The wearer pushes a liner-covered stump into a prosthetic socket, and its end has to be guided to a magnet in the middle of the socket's base. Count heights from the base's flat floor. The floor is free for 47 mm to each side of the centre, where two struts up to 52 mm wide rise. A 3 mm fillet runs along the inner one's foot. The outer one swings on a hinge, whose knuckles are 72 mm wide over all up to 16.5 mm and slope in to tips at 24 mm. The magnet is 25 mm across with its top at 3.5 mm; its recess in the base is 33 mm wide and doesn't centre it. The liner has a flat end of 24 mm radius at 2.5 mm and rounds out to 54 mm radius at 36 mm. The shells' lower edge is at 33 mm. Screws of 3.5 mm can come up through the base, with their tips at 7.5 mm, at (−29, ±39), (−15, −39) and (−29, 30), with x to the rear. Weight passes straight down; the sides see only pushes. 1,500 a year.

The struts take both sides, so the guide becomes two petals, front and rear, on a common floor. The gap between them is 66 mm wide, and the floor is 88 mm across and stays 3 mm clear of each strut's foot, which leaves room for the fillet. The petals clear the hinge's knuckles by only 0.3 mm; when they bend or swell they lean on them, which does no harm.

PA6 bends when the liner goes in askew and comes back. The wall is 2.5 mm, which brings the floor level with the liner's end. Near the rim the inside is 57 mm in radius, some 4 mm wider than the liner, so the stump finds its way. The petals reach 30 mm at their edges, under the shells, and dip to 16 mm in the middle. Raised beads of 0.8 mm stiffen edges and rims.

The hole of 25.6 mm centres the magnet. Four bosses take thread-forming screws from below. They are closed at the top. Such screws may be 0.8 mm too long, and a point would then stand 0.3 mm out of an open boss of 8 mm and prick the silicone when the liner goes in askew. The holes are therefore 8.4 mm deep, under a cap of 0.8 mm. Above 5.5 mm the bosses slope in, so that the seated liner passes 0.4 mm over the nearest two; askew, it touches only smooth plastic. The part is moulded with the core shutting on the cavity along the petals' edges, which therefore lean 3°. On their own, the three bosses at x = −29 would leave the core only 0.5 mm of steel beside those edges, too thin to last. Each therefore has a web 4 mm wide and 6 mm high, out to the plane of the edge; the steel beside and above it is at least 1 mm thick. Webs of 8 mm would catch the front petal's beads at y = ±39; these stay 1 mm below them, and the petal is free to bend. The web at y = 30 runs into the petal's edge, but close to its foot, where it hardly bends.

CAD program (build123d, mm):

```python
"""End cup. Two petals, front and rear, on a floor that is screwed to the base. z counts from 6 mm under the base's floor."""

import math
from build123d import *

SIDES = (-1, 1)  # front, rear; +x points to the heel, +y to the inner side
SHUT_OFF = 3  # least lean of an edge along which the halves of a mould shut on each other
BASE_FLOOR = 6
HINGE_Y = 52
HINGE_R = 5
CUP_SCREWS = [(-29, -39), (-15, -39), (-29, 39), (-29, 30)]
CUP_WALL = 2.5
CUP_NOTCH = 33
CUP_RIM = 22
CUP_PEAK = 36
CUP_BEAD = 0.8
CUP_BEAD_WIDTH = 4.5
CUP_LIP = 2
CUP_SHOULDER = 5.5  # the bosses slope in from here; this and the next three count from the base's floor
CUP_BOSS = 9.2
CUP_SCREW_DEPTH = 8.4  # the longest screw reaches 8.3
CUP_WEB = 6
CUP_WEB_WIDTH = 4
LOCK_MAGNET_D = 25


def outline(points, plane=Plane.XY, corners=None):
    """A closed outline. (u, v, r) is reached by an arc, counterclockwise if r is positive; corners: {place in the list: radius}."""
    edges = []
    for a, b in zip(points, points[1:] + points[:1]):
        start, end = Vector(*a[:2]), Vector(*b[:2])
        if len(b) > 2:
            chord = end - start
            rise = math.copysign(abs(b[2]) - math.sqrt(max(b[2] ** 2 - chord.length**2 / 4, 0)), b[2])
            edges.append(Edge.make_three_point_arc(start, (start + end) / 2 + Vector(chord.Y, -chord.X).normalized() * rise, end))
        else:
            edges.append(Edge.make_line(start, end))
    if sum(a[0] * b[1] - b[0] * a[1] for a, b in zip(points, points[1:] + points[:1])) < 0:
        edges = [Edge.make_line(e @ 1, e @ 0) if e.geom_type == GeomType.LINE else Edge.make_three_point_arc(e @ 1, e @ 0.5, e @ 0) for e in reversed(edges)]
    face = Face(Wire(edges))
    for k, radius in (corners or {}).items():
        face = face.fillet_2d(radius, [min(face.vertices(), key=lambda v: math.dist((v.X, v.Y), points[k][:2]))])
    return plane * face


def half_section(points):
    """What is revolved about z: (radius, height) round the section."""
    return outline(points, Plane.XZ)


LOW = (Align.CENTER, Align.CENTER, Align.MIN)


def cup_bowl(inset):
    return half_section([(0, BASE_FLOOR + inset), (37 - inset * 0.3, BASE_FLOOR + inset), (56 - inset * 0.9, CUP_RIM + inset * 0.4, 42 - inset), (59.5 - inset, CUP_PEAK + 1, 60), (0, CUP_PEAK + 1)])


def cup_rim(drop=0):
    """All that lies above the petals' rim, seen from the front."""
    peak = CUP_PEAK - drop
    return outline([(-48, peak), (48, peak, 89), (70, peak), (70, 50), (-70, 50), (-70, peak)], Plane.YZ)


def cup_beads():
    """They stiffen the petals' edges and rims."""
    with BuildPart() as beads:
        with Locations([(side * (CUP_NOTCH + CUP_BEAD_WIDTH / 2), 0, BASE_FLOOR + CUP_WALL + 1) for side in SIDES]):
            Box(CUP_BEAD_WIDTH, 140, CUP_PEAK, align=LOW)
        extrude(cup_rim(CUP_LIP), amount=70, both=True)
        revolve(cup_bowl(-CUP_BEAD), Axis.Z, mode=Mode.INTERSECT)
    return beads.part


def cup_webs():
    """From the bosses near the front petal out to the plane of its edges, so that the core has no thin steel there."""
    with BuildPart() as webs:
        with BuildSketch(Plane.XY.offset(BASE_FLOOR + CUP_WALL)):
            with Locations([(x, y) for x, y in CUP_SCREWS if CUP_NOTCH + x < 5]):
                Rectangle(8, CUP_WEB_WIDTH, align=(Align.MAX, Align.CENTER))
        extrude(amount=CUP_WEB - CUP_WALL, taper=1)
        with BuildSketch(Plane.XY.offset(BASE_FLOOR + CUP_WALL)):
            Rectangle(2 * CUP_NOTCH, 140)
        extrude(amount=40, taper=-SHUT_OFF, mode=Mode.INTERSECT)
    return webs.part


half = HINGE_Y - HINGE_R - 3
with BuildPart() as cup:
    revolve(cup_bowl(0), Axis.Z)
    add(cup_beads())
    revolve(cup_bowl(CUP_WALL), Axis.Z, mode=Mode.SUBTRACT)
    extrude(cup_rim(), amount=70, both=True, mode=Mode.SUBTRACT)
    with BuildSketch(Plane.XY.offset(BASE_FLOOR + CUP_WALL)):
        Rectangle(2 * CUP_NOTCH, 140)
    extrude(amount=40, taper=-SHUT_OFF, mode=Mode.SUBTRACT)
    with BuildSketch(Plane.XY.offset(BASE_FLOOR)):
        RectangleRounded(2 * CUP_NOTCH, 2 * half, 2)  # its sides are straight as far as the webs
    extrude(amount=CUP_WALL)
    with Locations([(x, y, BASE_FLOOR) for x, y in CUP_SCREWS]):
        Cone(3.6, 3.4, CUP_SHOULDER, align=LOW)
    with Locations([(x, y, BASE_FLOOR + CUP_SHOULDER) for x, y in CUP_SCREWS]):  # closed over the screws' points
        Cone(3.4, 1.8, CUP_BOSS - CUP_SHOULDER, align=LOW)
    add(cup_webs())
    with Locations([(x, y, BASE_FLOOR) for x, y in CUP_SCREWS]):
        Cylinder(1.35, CUP_SCREW_DEPTH, align=LOW, mode=Mode.SUBTRACT)
    Cylinder(LOCK_MAGNET_D / 2 + 0.3, 20, mode=Mode.SUBTRACT)

result = cup.part
```
